This part carries the coil of a small pilot air valve and is also its pressure tube. Distances are in mm, backward from the valve body's face, on the coil's axis.

- A 4.8 plunger slides inside. A 4.8 core with an O-ring (cord 1, groove root 3.5) enters from behind, and its rim rests on the tube's end at 19.8.
- In front, the tube enters the body and seals with a 6.5 × 1 O-ring in an 8 bore, 1.7 deep. Its end, at −2.2, backs a spring 5.9 wide.
- A steel plate with a 6.6 hole fills 0 to 3.5.
- Winding: 5,320 turns of 0.063 wire, at least 30 mm² in half-section, between yoke legs 12 apart.
- Two 0.64 square pins, 2.54 apart, point down at 20, with their tops 4.3 below the axis. Each is held by a swaged flat, 1.1 wide along the coil's axis and 0.5 high, centred 1 below the pin's top.
- Air to 1.0 MPa; resin is later moulded over the coil.
- Yearly need: 140,000.

Coil former and pressure tube are one moulding in PBT with 30% glass, so no joint lies under the winding. The tube is 6.5 mm outside and 5 mm inside. Its 0.75 mm wall sees about 1.0 × 2.5 / 0.75 = 3.3 MPa at the test pressure.

Two cheeks, 11.4 mm across and 0.8 thick, pass between the yoke's legs with 0.3 mm on each side. They stand 14.7 mm apart. Wound to 11.2 mm, the room is 2.35 × 14.7 = 34.5 mm².

The tool splits along the axis, but slides form the nose and the bore, so no seam crosses a sealing surface. The rear mouth opens on a 30 degree ramp, 0.25 mm deep, so that the core's O-ring is not cut.

A lug on the rear cheek is moulded round the two pins. A slot 0.8 mm wide in that cheek leads the inner wire end down past the winding.

The part in build123d (millimetres):

```python
"""Bobbin, in its place in the valve: x runs backward with the body's face at 83.5, the coil's axis is at y = 0, z = 36.5, and z points up."""

from math import sqrt
from build123d import *

LEAD_IN = 0.25  # depth of the ramp at the rear mouth, which the core's O-ring passes
LEAD_L = LEAD_IN * sqrt(3)
FEED_X = 103.5
SEAM_X = 83.5
COIL_Z = 36.5
POLE_T = 3.5
TUBE_D, TUBE_BORE, NOSE_L, CHEEK, CHEEK_D = 6.5, 5, 2.2, 0.8, 11.4
COIL_L = 14.7
COIL_X = SEAM_X + POLE_T + CHEEK
COIL_END = COIL_X + COIL_L
BOBBIN_END = COIL_END + CHEEK
LUG_W, LUG_Z, LEAD_SLOT = 5.4, (30.2, 32.7), (0.3, 0.8)  # the rear cheek carries the pins, and has a slot for the inner lead
PIN_SWAGE = (1.1, 0.5)
PIN_TOP = 32.2
FEED_PITCH = 2.54
FEED_PIN = 0.64
FEED_PIN_L = 13
UP = (Align.CENTER, Align.CENTER, Align.MIN)
DOWN = (Align.CENTER, Align.CENTER, Align.MAX)


def across(x):
    """Sketches in (y, z); extrudes toward +x."""
    return Plane.YZ.offset(x)


def span(u0, u1, v0, v1, r=0, mode=Mode.ADD):
    """A rectangle given by its edges."""
    with Locations(((u0 + u1) / 2, (v0 + v1) / 2)):
        return RectangleRounded(u1 - u0, v1 - v0, r, mode=mode) if r else Rectangle(u1 - u0, v1 - v0, mode=mode)


def turned(*steps):
    """A solid round z from (diameter, from, to) steps."""
    with BuildPart() as piece:
        with BuildSketch(Plane.XZ):
            for d, start, end in steps:
                span(0, d / 2, start, end)
        revolve(axis=Axis.Z)
    return piece.part


def along_x(x, z, y=0, way=1):
    return Location((x, y, z), (0, 90 * way, 0))


def lead_in(d):
    """Cuts the ramp at the mouth of a bore that lies below the origin."""
    Cone(d / 2, d / 2 + LEAD_IN, LEAD_L, align=DOWN, mode=Mode.SUBTRACT)


def make_coil_pin():
    with BuildPart() as pin:
        Box(FEED_PIN, FEED_PIN, FEED_PIN_L, align=DOWN)
        with Locations((0, 0, (LUG_Z[0] - PIN_TOP) / 2)):
            Box(PIN_SWAGE[0], FEED_PIN, PIN_SWAGE[1])
    return pin.part


def coil_pins():
    return [Pos(x, y, PIN_TOP) * make_coil_pin() for x, y in FEED_PADS]


FEED_PADS = [(FEED_X, -FEED_PITCH / 2), (FEED_X, FEED_PITCH / 2)]

pins = coil_pins()
with BuildPart() as bobbin:
    with Locations(along_x(0, COIL_Z)):
        add(turned((TUBE_D, SEAM_X - NOSE_L, BOBBIN_END), (CHEEK_D, COIL_X - CHEEK, COIL_X), (CHEEK_D, COIL_END, BOBBIN_END)))
        Cylinder(TUBE_BORE / 2, BOBBIN_END, align=UP, mode=Mode.SUBTRACT)
    with Locations(along_x(BOBBIN_END, COIL_Z)):
        lead_in(TUBE_BORE)
    with BuildSketch(across(COIL_END)):
        span(-LUG_W / 2, LUG_W / 2, *LUG_Z)
    extrude(amount=2 * (FEED_X - COIL_END))
    with Locations((COIL_END, 0, COIL_Z - TUBE_D / 2 - 0.1)):
        Box(2 * LEAD_SLOT[0], LEAD_SLOT[1], CHEEK_D, align=DOWN, mode=Mode.SUBTRACT)
    add(pins, mode=Mode.SUBTRACT)

result = bobbin.part
```
